Measured from the middle plane of a robot's drive link:

- This piece joins a pivot pin to one ear of a fork, and presses the pin's bearing together.
- Ear: 50 mm bore, from 39 to 62 mm.
- Pin: 40.01 mm across and 101.6 mm long, with an M10 thread in each end. Each end gets a sleeve like this one: the pin rests on the first one's floor, at 51 mm, and ends at 50.6 mm in the second.
- Bearing: the cone's back, 40 mm bore, at 23 mm. A second bearing lies opposite, with a spacer between the two cones.
- A lip seal for a 50 mm shaft runs on this piece between 26 and 34 mm.
- It goes in from outside, after the link is in the fork, and the M10 screw's pull must end at the cone.
- Load: 22 kN across at the drive's peak; 100 kN once in an overrun.
- Greased inside, dusty outside. 1,600 a year.

One turned piece does four jobs: bush, seal track, bearing clamp and end cover.

In the ear its outside is 50.02 mm, a light press that a screw can still draw in. The seal's track, from 23 to 38 mm, is only 49.95 mm across, to pass the ear freely. At 50.02 mm it would be forced through 23 mm of ear with 0.02 mm of interference, which scores it lengthwise and lets grease and dust past the lip. The track's outer edge has a 1 mm round, to spare the lip. From 38 to 39 mm a slight taper leads the press seat into the ear, where a square step would catch; the full 23 mm of ear still grips. Inside, a 40.05 mm bore takes the pin for 28 mm, which leaves a 5 mm wall to push on the cone. At 22 kN the pressure in the ear is 22,000 / (50 × 23) = 19 MPa, and in an overrun 87 MPa.

The screw pulls on a 7 mm floor, and its head lies in an 18 mm counterbore, 10 mm deep. The second sleeve's floor stays 51 - 50.6 = 0.4 mm off the pin, so its screw draws both sleeves onto their cones. The outer flange, 62 mm across, starts 0.5 mm clear of the ear. If it touched, it would take the pull that belongs to the bearing.

Press seat and bore are turned in one chucking, to run true with each other. The material is 42CrMo4, blackened. That alone is not enough for the seal track: soft, it would wear in the dust, and a turned surface has spiral marks that can carry grease out. So the track is induction-hardened to 55 HRC before the finishing cuts, and then plunge-ground to Ra 0.2 to 0.8 µm.

The part in CadQuery (millimetres):

```python
"""Link sleeve."""

import cadquery as cq

EDGE = 0.5
SNUG = 0.02
SLIP = 0.05

LINK_BEARING = (40, 68, 19, 19, 14.5)
LINK_SEAL = (50, 72, 8)
CLEVIS_HALF = 62
LINK_SHOULDER = 4
PIN_HALF = 51
# The seal's track passes the ear freely, and from its end a taper leads the press seat in. It is induction-hardened to 55 HRC and plunge-ground to Ra 0.2 to 0.8 µm
SEAL_TRACK, TRACK_END, TRACK_ROUND, SEAT_FROM = LINK_SEAL[0] - SLIP, 38, 1, 39
SLEEVE_GAP, SLEEVE_END = 0.5, CLEVIS_HALF + 6  # the screws draw the sleeves in to clamp cones and spacer, and their flanges stay clear of the clevis

SLEEVE_START = LINK_SHOULDER + LINK_BEARING[2]
FLANGE_FROM = CLEVIS_HALF + SLEEVE_GAP
HEAD_FLOOR = SLEEVE_END - 10
seat_r = (LINK_SEAL[0] + SNUG) / 2
flange_r = 62 / 2
bore_r = (LINK_BEARING[0] + SLIP) / 2
screw_r = 11 / 2
head_r = 18 / 2


def make_link_sleeve():
    """The seal track, rounded for the lip, and the press seat's taper take the place of the first chamfer."""
    outside = [
        (SEAL_TRACK / 2, SLEEVE_START),
        (SEAL_TRACK / 2, TRACK_END),
        (seat_r, SEAT_FROM),
        (seat_r, FLANGE_FROM),
        (flange_r - EDGE, FLANGE_FROM),
        (flange_r, FLANGE_FROM + EDGE),
        (flange_r, SLEEVE_END - EDGE),
        (flange_r - EDGE, SLEEVE_END),
    ]
    inside = [
        (head_r + EDGE, SLEEVE_END),
        (head_r, SLEEVE_END - EDGE),
        (head_r, HEAD_FLOOR),
        (screw_r + EDGE, HEAD_FLOOR),
        (screw_r, HEAD_FLOOR - EDGE),
        (screw_r, PIN_HALF),
        (bore_r, PIN_HALF),
        (bore_r, SLEEVE_START + EDGE),
        (bore_r + EDGE, SLEEVE_START),
    ]
    return (
        cq.Workplane("XZ")
        .polyline(outside + inside)
        .close()
        .revolve(360, (0, 0, 0), (0, 1, 0))
        .faces("<Z")
        .edges(cq.selectors.RadiusNthSelector(-1))
        .fillet(TRACK_ROUND)
    )


result = make_link_sleeve()
```
